On each side of a drone's landing gear two plastic bars, 16 mm wide and 14 mm thick, run toward each other along the aircraft and end 4 mm short of its cross plane. This piece joins them and holds two rods that steady the seed distributor between the sides.

The datum is the bars' axis where it crosses that plane. The bars are rolled 15 degrees about their axis, as the legs lean, so their top face is 7 mm from the datum along the tilted normal. They have pilot holes for 3.5 mm screws, 10 and 43 mm from the plane on both sides. The rods are level aluminium tubes of 10 mm, square to the bars, 27 mm to either side of the plane and 16 mm above the datum. They push with up to 30 N as the aircraft sways. Vibration and mud are constant. 60 a year.

The rods are level and the bars tilted, so the piece has to turn 15 degrees between two sets of holes. Printed in PA12, that angle costs nothing, while milling would need a tilted setting for 60 pieces.

A foot plate 100 mm long, 18 mm wide and 6 mm thick lies on the bars' top faces and bridges the 8 mm gap between them. Four 3.9 mm holes take the screws, two in each bar, so neither bar can pivot.

Two towers rise to 20 mm above the bars, each 18 mm long, and sit between the screws so that a driver reaches every head. The rod bores run through them level, at 10.2 mm, which leaves 0.1 mm all round for glue. The 18 mm of width gives each rod enough length to be held straight.

The part in FreeCAD (millimetres):

```python
"""Rod block. Joins the two stays of one side, and carries the rods that steady the distributor."""

import FreeCAD as App
import Part
from FreeCAD import Vector

SPLAY = 15
STAY_Z = 328
STAY_BAR = (16, 14)
STAY_SCREWS = (10, 43)
ROD_D = 10
ROD_Y = 27
ROD_Z = 344
SIDES = (-1, 1)
X, Y, Z = Vector(1, 0, 0), Vector(0, 1, 0), Vector(0, 0, 1)


def block(xs, ys, zs):
    return Part.makeBox(xs[1] - xs[0], ys[1] - ys[0], zs[1] - zs[0], Vector(xs[0], ys[0], zs[0]))


def holes(axis, centres, d, span):
    return [Part.makeCylinder(d / 2, span[1] - span[0], c + axis * span[0], axis) for c in centres]


def about(size, centre=0):
    return centre - size / 2, centre + size / 2


THROUGH = (-400, 400)

foot = STAY_BAR[1] / 2
plate = block(about(STAY_BAR[0] + 2), about(2 * STAY_SCREWS[1] + 14), (foot, foot + 6))
plate = plate.makeFillet(3, [e for e in plate.Edges if e.BoundBox.ZLength > 1])

lugs = []
for side in SIDES:
    lug = block(about(STAY_BAR[0] + 2), about(18, side * ROD_Y), (foot, foot + 20))
    # the two top edges along x
    top = [e for e in lug.Edges if e.CenterOfMass.z > foot + 19.9 and e.BoundBox.YLength < 0.1]
    lugs.append(lug.makeFillet(4, top))

carrier = plate.multiFuse(lugs).removeSplitter()
carrier = carrier.cut(holes(Z, [Vector(0, side * y, 0) for y in STAY_SCREWS for side in SIDES], 3.9, THROUGH))
carrier = carrier.rotated(Vector(0, 0, 0), Y, -SPLAY)
carrier = carrier.cut(holes(X, [Vector(0, side * ROD_Y, ROD_Z - STAY_Z) for side in SIDES], ROD_D + 0.2, THROUGH))

result = carrier
Part.show(result)
```
